Design the seal under the end cap of a robot joint that works in grinding dust and splashes (IP54). The cap comes off for service and goes back on the same seal.

All diameters are about the joint's axis. The housing's end face runs from 101 to 116 mm. The cap has a flat underside from 91 to 108 mm; outside 108 its rim stands 1 mm lower and rests on the housing, so the seal's space is 1 mm high. Four M3 screws pass through 3.5 mm holes in the cap on a 107 mm circle, at 45° to the joint's main axes. The cap is thin nylon, so the seal must close with little force. 300 a year.

A nylon cap held by four small screws would bow over a hard gasket, so I choose closed-cell foam. Sheet 1.5 mm thick is squeezed to 1 mm, by a third of its height, and the cap's rim stops it there however hard the screws are pulled.

The ring is laser-cut, which needs no die. Its outside is 107.4 mm, just inside the 108 mm recess. The inside is 97 mm, so it overhangs the housing's mouth by 2 mm all round and still seals if it is laid a little off centre. That gives a sealing band 3.2 mm wide.

The screws stand almost on the outer edge, so their 3.2 mm holes come out as open notches. These locate the ring on the screws. Behind each notch 1.4 mm of band remains on the housing. The cap's 3.5 mm holes reach 0.15 mm further in, so cap and housing grip 1.25 mm of it between them, the narrowest point of the seal.

The model, in CadQuery:

```python
"""Large cap gasket."""

import cadquery as cq

ROOM = 100
SMALL_M = 3
CAP_PCD = 107
GASKET_T = 1.5

result = (
    cq.Workplane("XY")
    .circle((CAP_PCD + 0.4) / 2)
    .circle((ROOM - 3) / 2)
    .extrude(GASKET_T)
    .faces(">Z")
    .workplane(origin=(0, 0, 0))
    .polarArray(CAP_PCD / 2, 45, 360, 4)
    .hole(SMALL_M + 0.2)
)
```
